Turning anticlockwise seen from above, this propeller lifts one corner of a small quadcopter: 0.17 N at 28,300 rpm, from 0.7 mN m. Measured up from the top of the motor's can, the 1.0 mm shaft ends at 5 mm and the motor's cover at 1.3 mm, with a 5 mm opening round the shaft; the body stays below 3 mm within 24.5 mm of the axis and rises higher beyond. Customers replace it by hand after crashes and must tell it from its clockwise partner, which has one raised bar, and 400,000 are needed a year.

A crash should bend a blade, not snap it, so the material is PA6, moulded in a polished mould. The diameter is 48 mm, just inside the body's 24.5 mm limit. The chord is widest, 7 mm, at 14 mm radius, and the pitch flattens outward, from about 20° at 10 mm radius to 10° at 21 mm, because the outer blade moves faster. The sections are cambered, 0.9 mm thick at the root and about 0.6 mm near the tip, with 0.2 mm edges.

The 3.7 mm hub reaches down into the cover's opening and stops 1 mm above the can, which gives it 4 mm of shaft. Its 1.06 mm bore slides over the shaft, and three ribs on a 0.92 mm circle are crushed to grip it, so a hand can still pull it off. Two raised bars on each blade mark it as anticlockwise.

The part in build123d (millimetres):

```python
"""Propeller B. It turns about the z axis; z runs up from the quadcopter's feet, and the top of the motor's can is at z = 26.6."""

import math
from build123d import *

LEAD_IN = 0.3
CAN_L = 16.5
END_CAP_T = 0.6
SHAFT_D = 1.0
SHAFT_OUT = 5
MOTOR_Z = 9.5
HUB_D, HUB_LOW, HUB_TOP, BLADE_Z = 3.7, 27.6, 34.2, 31.8
HUB_FIT, HUB_PLAY, HUB_RIB_HALF = 0.08, 0.06, 12  # the shaft crushes three ribs in the bore: tight at any scatter, and a hand still changes a propeller
BLADE = [(0.8, 2.8, 2.2, 0.9), (3, 3.6, 2.3, 0.85), (6, 4.9, 2.4, 0.8), (10, 6.4, 2.35, 0.75), (14, 7.0, 2.0, 0.7),
         (18, 6.3, 1.35, 0.65), (21, 4.9, 0.85, 0.62), (22.8, 3.5, 0.5, 0.6), (24, 2.0, 0.25, 0.4)]
AEROFOIL = [(0, 0), (0.07, 0.6), (0.2, 0.95), (0.4, 1), (0.6, 1), (0.8, 0.8), (1, 0)]  # share of the chord from the leading edge, share of the thickness
BLADE_EDGE, CAMBER = 0.2, 0.05
MARK_R, MARK_L, MARK_W, MARK_H, MARK_PITCH = 7.8, 3.4, 0.5, 0.15, 1.5


def lean(height, angle):
    return abs(height) * math.tan(math.radians(angle))


def block(x0, x1, y0, y1, z0, z1, draft=0.0):
    """A box with its sizes at z0; the sides lean in toward z1 by the draft."""
    (x0, x1), (y0, y1), off = sorted((x0, x1)), sorted((y0, y1)), lean(z1 - z0, draft)
    if not draft:
        return Solid.make_box(x1 - x0, y1 - y0, abs(z1 - z0), Plane((x0, y0, min(z0, z1))))
    if z1 < z0:
        x0, x1, y0, y1, z0, z1, off = x0 + off, x1 - off, y0 + off, y1 - off, z1, z0, -off
    return Solid.make_wedge(x1 - x0, z1 - z0, y1 - y0, off, off, x1 - x0 - off, y1 - y0 - off, Plane((x0, y1, z0), (1, 0, 0), (0, -1, 0)))


def turned(points, x=0.0, y=0.0, half_angle=180, about=0):
    """(radius, height) points revolved about an upright axis, half_angle to each side of a direction."""
    face = Face(Wire.make_polygon([(r, 0, z) for r, z in points]))
    return Solid.revolve(face, 2 * half_angle, Axis.Z).moved(Location((x, y, 0), about - half_angle))


def marks(count, x, y, z0, z1):
    """One or two bars along x, about a point."""
    return [block(x - MARK_L / 2, x + MARK_L / 2, y + off - MARK_W / 2, y + off + MARK_W / 2, z0, z1) for off in ((k - (count - 1) / 2) * MARK_PITCH for k in range(count))]


def blade_section(r, chord, rise, thick, hand):
    """A cambered aerofoil across the blade at radius r; hand 1 turns anticlockwise."""
    top, under = ([Vector(r, hand * chord * (0.5 - u), BLADE_Z + rise * (0.5 - u) + 4 * u * (1 - u) * CAMBER * chord + side * (BLADE_EDGE + full * (thick - BLADE_EDGE)) / 2)
                   for u, full in AEROFOIL] for side in (1, -1))
    steps = [u for u, _ in AEROFOIL]
    return Wire([Edge.make_spline(top, parameters=steps), Edge.make_line(top[-1], under[-1]), Edge.make_spline(under, parameters=steps), Edge.make_line(under[0], top[0])])


hand = 1

shaft_top, bore = MOTOR_Z + END_CAP_T + CAN_L + SHAFT_OUT, (SHAFT_D + HUB_PLAY) / 2
grip = (SHAFT_D - HUB_FIT) / 2
blade = Solid.make_loft([blade_section(*row, hand) for row in BLADE])
chord, rise, thick = ((inner + outer) / 2 for inner, outer in zip(BLADE[2][1:], BLADE[3][1:]))
back = Location((0, 0, BLADE_Z + CAMBER * chord + thick / 2), (math.degrees(math.atan2(hand * rise, chord)), 0, 0))
bars = [bar.moved(back) for bar in marks(1 if hand < 0 else 2, MARK_R, 0, -thick / 2, MARK_H)]
with BuildPart() as part:
    with BuildSketch(Plane.XZ) as hub:
        Polygon((bore + LEAD_IN, HUB_LOW), (HUB_D / 2 - 0.12, HUB_LOW), (HUB_D / 2, BLADE_Z - 1.4), (HUB_D / 2, BLADE_Z + 1.4), (HUB_D / 2 - 0.03, HUB_TOP),
                (0.3, HUB_TOP), (0, HUB_TOP - 0.2), (0, shaft_top), (bore, shaft_top), (bore, HUB_LOW + LEAD_IN), align=None)
        fillet(hub.vertices().sort_by_distance((HUB_D / 2, HUB_TOP, 0))[0], 0.35)
    revolve(axis=Axis.Z)
    rib = [(bore + 0.1, HUB_LOW + LEAD_IN), (bore, HUB_LOW + LEAD_IN), (grip, HUB_LOW + 2 * LEAD_IN), (grip, shaft_top), (bore + 0.1, shaft_top)]
    add([turned(rib, 0, 0, HUB_RIB_HALF, angle) for angle in (0, 120, 240)])
    add([solid.rotate(Axis.Z, angle) for solid in (blade, *bars) for angle in (0, 180)])

result = part.part
```
